A glovebox chamber sits on a welded steel stand and must be tied to it at four points. Design the piece that does this; 240 a year.

Datum is the stand rail's inner face and its top, which is level with the chamber's underside. The rail is 40 high. An M8 stud, 20 long, points down from the chamber, 20 from the rail's face. The stud has a weld collar 9.5 across and 1 high at its root. A lock nut, 13 across flats, goes on from below. Another wall of the chamber hangs down 60 from the rail's face.

When a crane lifts the chamber, the stand hangs from these points. Count on 300 N down at each stud.

A flat plate welded to the rail's inner face is enough. It is laser-cut from 4 mm S235 and painted with the stand.

It reaches 40 from the rail, which puts the stud in its middle and leaves 20 to the chamber's hanging wall for a spanner. Along the rail it is 60 long, for the weld.

The hole is 14, which clears the 9.5 weld collar by 2.25 all round. A hole of 10 would leave only 0.25, and that is too little. The four studs stand 1160 by 880 apart on a welded chamber, and can't be counted on to meet four tabs on a welded stand so closely; a collar that lands on a hole's rim holds the chamber up by 1. A washer 24 across and 2 thick goes under the nut, which is too small for this hole by itself. With the stud hard over to one side, the washer still laps the rim by 2.5. As it bridges the hole, the lock nut is only drawn up snug.

With 300 N at 20 from the rail, and 2.25 more where a stud stands farthest out, the root sees 6.7 N m. A section of 60 x 4 has 160 mm³, so the stress is 42 MPa. The nut still gets full thread: 4 of plate and 2 of washer on a stud of 20. The corners are rounded to 2.

CAD program (build123d, mm):

```python
"""Stand tab. The origin is the hole's centre on the plate's underside; the rail's face lies at y = 20, and its top at z = 4."""

from build123d import *

UP = (0, 0, 1)
RIGHT = (1, 0, 0)
BACK = (0, 1, 0)
CUT = Mode.SUBTRACT
TAB = 40
TAB_T = 4


def at(point, way=UP, across=None):
    """A place whose z axis points along way, and whose x axis along across."""
    if across is None:
        across = BACK if abs(Vector(way).normalized().X) > 0.9 else RIGHT
    way = Vector(way).normalized()
    return Location(Plane(point, Vector(across) - way * way.dot(Vector(across)), way))


def holes(d, points, depth, z=0):
    """Holes along z, from z up."""
    with Locations(*[(x, y, z) for x, y in points]):
        Cylinder(d / 2, depth, align=(Align.CENTER, Align.CENTER, Align.MIN), mode=CUT)


def slab(length, width, radius, height, start=(0, 0, 0), way=UP, mode=Mode.ADD):
    with BuildSketch(Plane(at(start, way))) as section:
        RectangleRounded(length, width, radius)
    extrude(section.sketch, height, dir=way, mode=mode)


with BuildPart() as tab:
    slab(60, TAB, 2, TAB_T)
    holes(14, [(0, 0)], TAB_T)  # wide, so that the stud's weld collar finds it; a washer of 24 goes under the nut

result = tab.part
```
